A toy quadcopter of 108 g lands on two of these, one along each side. Datum: craft centre on the floor, x along the craft, z up.
- Each joins the shell at two pads, on the lines 45° either side of the craft's cross axis. A pad's face lies at z = 27 where it is 41.2 mm from the centre, and rises outward at 15°.
- In each pad, measured from the centre along that line: a 3.0 mm socket at 38.7 mm, up to z = 29.6, and a 2.2 mm hole at 44.1 mm, up to z = 30.8.
- A 1.4 x 6 mm tapping screw comes down through the socket's roof, its head at z = 30.8.
- The space within 20 mm of the craft's long axis stays free for a camera.
- Falls from 1 m onto a hard floor are expected.
- Used at 5 to 40 °C.
- We need 100,000 a year.

PP is light and bends before it breaks, and at 100,000 a year moulding is the obvious process. I draw leg, rail and leg as one channel, open downward, with 0.8 mm walls. It comes straight out of a two-part mould and is much stiffer than a flat strip of the same mass. Three cross ribs keep the rail's sides from spreading.

The legs swing outward, so the rail runs up to 51 mm from the craft's middle. That gives a wide stance and leaves the camera's space free.

Each foot has a 2.8 mm spigot, which takes the screw in a 1.0 mm pilot, and a 2 mm peg 5.4 mm further out, which stops the foot from turning. No screw head shows below.

The weak point is a flat fall. I estimate that the rail yields from about 13 N at its middle, and a fall from 1 m brings 1.06 J. It may bend, and needs a drop test.

CAD program (CadQuery, mm):

```python
"""Skid."""

import math
import cadquery as cq

ARM_ANGLES = (45, 135, 225, 315)
DRAFT = 1
RIB_DRAFT = 0.5
PILOT = 1
LEAD_IN = 0.3  # at the tops of the screw spigots
FOOT_AT, FOOT_L, FOOT_W, FOOT_H, FOOT_Z, FOOT_SLOPE = 41.2, 11.2, 6, 3.2, 27, 15
FOOT_SCREW, FOOT_PEG, FOOT_BOSS, FOOT_BOSS_Z = 38.7, 44.1, 2.8, 24.4
PEG_D, PEG_L, FOOT_SPIGOT_TOP = 2, 2.8, 29.6  # the screw comes from inside the shell, into a spigot on the foot
PEG_TOP = FOOT_Z + PEG_L + 0.5
SKID_WALL = 0.8
SKID_PLAN = [(31, 31), (35, 35.2), (37.8, 39.6), (37.3, 44.5), (33, 48.6), (25, 51), (17, 51), (8, 48.6), (0, 47.3)]
SKID_BACK = [(0, 27.2), (3, 27.9), (5.2, 26.5), (8, 20), (12, 10.8), (16, 5.9), (23, 3.7), (60, 3.7)]  # run along the plan, height
SKID_EDGE = [(0, 24.2), (2, 21.5), (5, 14), (9, 5.6), (13, 1.5), (20, 0), (60, 0)]
SKID_WIDE = [(0, 5.6), (10, 5.2), (25, 4.6), (60, 4.2)]
SKID_RIBS = (0, 25)


def tan(degrees):
    return math.tan(math.radians(degrees))


def peg(x, d, z0, z1, taper=0):
    """A round feature at x: d across at z0, narrowing toward z1 (a negative taper widens it)."""
    height = abs(z1 - z0)
    ends = [d / 2, d / 2 - height * tan(taper)]
    if taper:
        solid = cq.Solid.makeCone(*(ends if z1 > z0 else ends[::-1]), height)
    else:
        solid = cq.Solid.makeCylinder(d / 2, height)
    return cq.Workplane(obj=solid).rotate((0, 0, 0), (0, 0, 1), 70).translate((x, 0, min(z0, z1)))


def rib(x, z0, z1):
    """A rib across the rail, thickening upward from z0."""
    low = SKID_WALL / 2
    high = low + (z1 - z0) * tan(RIB_DRAFT)
    return (
        cq.Workplane("XZ", origin=(x, SKID_PLAN[-2][1], 0))
        .polyline([(-low, z0), (low, z0), (high, z1), (-high, z1)])
        .close()
        .extrude(6, both=True)
    )


def ease(rows, x):
    """A value on the smooth curve through rows of (x, value), which never overshoots them."""
    rates = [(b[1] - a[1]) / (b[0] - a[0]) for a, b in zip(rows, rows[1:])]
    slopes = [0, *(2 * p * q / (p + q) if p * q > 0 else 0 for p, q in zip(rates, rates[1:])), 0]
    k = min(max(sum(r[0] <= x for r in rows) - 1, 0), len(rows) - 2)
    (x0, a), (x1, b) = rows[k:k + 2]
    h = x1 - x0
    t = min(max((x - x0) / h, 0), 1)
    return (1 + 2 * t) * (1 - t) ** 2 * a + t * (1 - t) ** 2 * h * slopes[k] + t * t * (3 - 2 * t) * b + t * t * (t - 1) * h * slopes[k + 1]


def curve(points, start, end):
    """A spline through the points, which sets off and arrives in the given directions."""
    return cq.Edge.makeSpline(
        [cq.Vector(*p) for p in points],
        tangents=[cq.Vector(*start).normalized(), cq.Vector(*end).normalized()],
        scale=False,
    )


def full_arc(share, fullness):
    """Across and up on a quarter superellipse, from its crest (share 0) to its rim (1)."""
    s, c = math.sin(share * math.pi / 2), abs(math.cos(share * math.pi / 2))
    size = (s ** fullness + c ** fullness) ** (1 / fullness)
    return s / size, c / size


def foot_plane(drop=0):
    """The sloping face on which a skid's foot sits."""
    return cq.Plane(
        origin=(FOOT_AT, 0, FOOT_Z - drop),
        xDir=(1, 0, tan(FOOT_SLOPE)),
        normal=(-tan(FOOT_SLOPE), 0, 1),
    )


def foot_block(grow, top, bottom):
    """A foot's outline, grown, between two slopes that lie these depths under the shell's pad."""
    slab = (
        cq.Workplane(foot_plane(bottom))
        .rect(30, 30)
        .extrude((bottom - top) * math.cos(math.radians(FOOT_SLOPE)))
    )
    return (
        cq.Workplane("XY", origin=(FOOT_AT, 0, FOOT_Z - 6))
        .slot2D(FOOT_L + 2 * grow, FOOT_W + 2 * grow)
        .extrude(12, taper=DRAFT)
        .intersect(slab)
    )


def skid_stations(steps=44):
    """Upright planes along half a skid, each with its run from the foot."""
    plan = curve(SKID_PLAN, (1, 1), (-1, 0))
    length = plan.Length()
    stations = []
    for k in range(steps + 1):
        s = (k / steps + 0.4) * k / steps / 1.4
        along = plan.tangentAt(s)
        stations.append((s * length, cq.Plane(plan.positionAt(s), cq.Vector(0, 0, 1).cross(along), along)))
    return stations


def skid_back(run, depth):
    """The height of the channel's back, this far under its outside."""
    return min(ease(SKID_BACK, run + depth * math.sin(a)) - depth * math.cos(a) for a in (k * math.pi / 60 for k in range(-30, 31)))


def skid_arch(run, plane, depth=0):
    half, edge = ease(SKID_WIDE, run) / 2 - depth, ease(SKID_EDGE, run) - depth
    rise = skid_back(run, depth) - edge
    arc = [(k, *full_arc(abs(k) / 6, 3)) for k in range(-6, 7)]
    points = [plane.toWorldCoords((math.copysign(half * out * (1 - 0.1 * up), k), edge + rise * up)) for k, out, up in arc]
    return cq.Edge.makeSpline(points, parameters=list(range(len(points))))


def skid_body(depth=0):
    """Leg and half the rail: arches open downward, lofted along the plan."""
    arches = [skid_arch(run, plane, depth) for run, plane in skid_stations()]
    wires = [cq.Wire.assembleEdges([arch, cq.Edge.makeLine(arch.endPoint(), arch.startPoint())]) for arch in arches]
    return cq.Workplane(obj=cq.Solid.makeLoft(wires))


def diagonal(part):
    """A part drawn along x, turned to its arm."""
    return part.rotate((0, 0, 0), (0, 0, 1), ARM_ANGLES[0])


def skid_foot():
    foot = (
        foot_block(0, 0, FOOT_H)
        .union(peg(FOOT_PEG, PEG_D, FOOT_Z, PEG_TOP, DRAFT))
        .union(peg(FOOT_SCREW, FOOT_BOSS, FOOT_SPIGOT_TOP - LEAD_IN, FOOT_Z - 1.5, -RIB_DRAFT))
        .union(peg(FOOT_SCREW, FOOT_BOSS, FOOT_SPIGOT_TOP - LEAD_IN, FOOT_SPIGOT_TOP, 30))
    )
    return diagonal(foot)


def skid_channel():
    """The hollow of foot, leg and rail, less its bosses and ribs."""
    channel = (
        skid_body(SKID_WALL)
        .union(diagonal(foot_block(-SKID_WALL, SKID_WALL, FOOT_H + 0.5)))
        .cut(diagonal(peg(FOOT_SCREW, FOOT_BOSS, FOOT_BOSS_Z, FOOT_Z + 2, -DRAFT)))
        .union(diagonal(peg(FOOT_SCREW, PILOT, FOOT_BOSS_Z - 0.1, FOOT_SPIGOT_TOP)))
        .cut(diagonal(peg(FOOT_PEG, FOOT_BOSS, FOOT_BOSS_Z + 1, FOOT_Z + 2, -DRAFT)))
        .union(diagonal(peg(FOOT_PEG, 1.1, FOOT_BOSS_Z + 0.9, FOOT_Z - 0.2)))
    )
    for x in SKID_RIBS:
        channel = channel.cut(rib(x, 0.4, 6))
    return channel


skid = skid_body().union(skid_foot()).cut(skid_channel())

result = skid.mirror("YZ", union=True)
```
